The motor that draws off the tapes' cover film hangs under a rear ear of the machine's deck. Please design what holds it there.

Measure from the motor's axis. The ear's underside is 35.6 mm above it, the ear's outer edge 32 mm outboard and the base's wall 41.5 mm inboard. The ear has two 4.5 mm holes, 20 mm to either side of the axis and 4.5 mm behind its front edge, counterbored from above.

The motor is a NEMA 23 of 1 kg: pilot 38.1 mm, four 5 mm flange holes on a 47.14 mm square. It lies behind the mount, and its shaft reaches 30 mm forward from the flange. The belt's middle runs 20 mm ahead of the ear's front edge. The belt is closed, so the motor must shift slightly to tension it. At stall it pulls upward with 1.9 N m / 9.55 mm = 200 N.

Left and right ears are mirrored; one design should serve both, 600 a year.

A flat plate is enough: the belt tilts it about the ear's front edge, and the two foot screws hold that with 200 N x 20 mm / 4.5 mm = 890 N together. It is milled from 6061 plate; 600 a year pay for no tooling.

- **Thickness 8 mm.** The foot's two M4 threads run into the top edge and keep 1.5 mm of metal behind them and 2.5 mm in front. The shaft still reaches 2 mm past the belt's middle (30 - 8 - 20).
- **Strength.** Beside the bore 24.8 mm of width is left. If all the bending passed there, it would see 200 N x 24 mm / 265 mm³ = 18 N/mm².
- **Belt tension.** The bore is 39.2 mm for a pilot of 38.1 mm. With the M4 screws loose in the flange's 5 mm holes, the motor can shift 0.5 mm each way.
- **Both sides.** The plate is 64 mm wide and symmetrical about the motor's axis, so it fits either ear.

The part in build123d (millimetres):

```python
"""Take-up motor mount."""

import math
from collections import namedtuple
from functools import cache
from build123d import *

FRONT = (0, -1, 0)
UP = (0, 0, 1)
DOWN = (0, 0, -1)
ORIGIN, CUT, SIDES = (0, 0, 0), Mode.SUBTRACT, (-1, 1)
Row = namedtuple("Row", "kind d length way seats")
PITCH = {2: 0.4, 2.5: 0.45, 3: 0.5, 4: 0.7, 5: 0.8, 6: 1}
DECK_T = 10
EAR_X, EAR_Y = 415, 590
NEMA23_HOLES = [(a * 23.57, b * 23.57) for a in SIDES for b in SIDES]
NEMA23_PILOT = 38.1
MOTOR_SCREWS = Row("Cap", 4, 10, DOWN, [(x, y, -5) for x, y in NEMA23_HOLES])
TAKEUP_X = 399
TAKEUP_H = 84
TAKEUP_MOTOR_AT = (-16, -129.6)
TAKEUP_MOUNT_T = 8
TAKEUP_MOUNT_SCREWS = Row("Cap", 4, 12, UP, [(TAKEUP_MOTOR_AT[0] + s * 20, EAR_Y + TAKEUP_MOUNT_T / 2 + 0.5, -TAKEUP_H - 4.5) for s in SIDES])


def outline(corners):
    """A face through corners (u, v) or (u, v, radius)."""
    runs = []
    for before, corner, after in zip(corners[-1:] + corners[:-1], corners, corners[1:] + corners[:1]):
        tip = Vector(*corner[:2])
        if len(corner) == 2:
            runs.append([tip])
            continue
        a, b = (Vector(*before[:2]) - tip).normalized(), (Vector(*after[:2]) - tip).normalized()
        half = math.acos(a.dot(b)) / 2
        leg, rise = corner[2] / math.tan(half), corner[2] / math.sin(half) - corner[2]
        runs.append([tip + a * leg, tip + (a + b).normalized() * rise, tip + b * leg])
    edges = []
    for run, following in zip(runs, runs[1:] + runs[:1]):
        if len(run) == 3:
            edges.append(Edge.make_three_point_arc(*run))
        if (following[0] - run[-1]).length > 1e-6:
            edges.append(Edge.make_line(run[-1], following[0]))
    return Face(Wire(edges))


def prism(corners, axis, start, end, mode=Mode.ADD):
    """Sketches the corners across an axis, as (y, z), (x, z) or (x, y), and extrudes them along it."""
    start, end = sorted((start, end))
    plane = {"x": Plane.YZ.offset(start), "y": Plane.XZ.offset(-end), "z": Plane.XY.offset(start)}[axis]
    with BuildSketch(plane) as section:
        add(outline(corners))
    extrude(section.sketch, amount=end - start, dir=plane.z_dir, mode=mode)


def at(point, z_way=UP, x_way=None):
    return Plane(origin=point, x_dir=x_way, z_dir=z_way).location


def boss(d, points, way, length, mode=Mode.ADD):
    with Locations(*[at(point, way) for point in points]):
        Cylinder(d / 2, length, align=(Align.CENTER, Align.CENTER, Align.MIN), mode=mode)


def drill(d, points, way, depth):
    boss(d, points, way, depth, CUT)


def tap(row, through=0):
    """Tapped holes for a row of screws: blind, or so much longer that they run right through."""
    drill(row.d, row.seats, -Vector(row.way), row.length + 3 * PITCH[row.d] + through)


def moved(row, place):
    way = (place * Pos(row.way)).position - place.position
    return row._replace(way=tuple(way), seats=[tuple((place * Pos(seat)).position) for seat in row.seats])


TAKEUP_MOTOR = at((TAKEUP_MOTOR_AT[0], EAR_Y + TAKEUP_MOUNT_T, TAKEUP_MOTOR_AT[1]), FRONT, UP)


def motor_seat(place, play=0.1):
    """Pilot bore and tapped holes for a NEMA 23 motor."""
    row = moved(MOTOR_SCREWS, place)
    drill(NEMA23_PILOT + play, [place.position], -Vector(row.way), 8)
    drill(row.d, row.seats, -Vector(row.way), 13)


@cache
def make_takeup_motor_mount():
    x, y, z = TAKEUP_MOTOR.position
    half, top = EAR_X - TAKEUP_X - x, -TAKEUP_H - DECK_T - z
    with BuildPart() as piece:
        prism([(-half, top), (-half, -half, 3), (half, -half, 3), (half, top)], "y", -TAKEUP_MOUNT_T, 0)
        motor_seat(at(ORIGIN, FRONT, UP), play=1.1)
        tap(moved(TAKEUP_MOUNT_SCREWS, Pos(-x, -y, -z)))
    return piece.part


result = make_takeup_motor_mount()
```
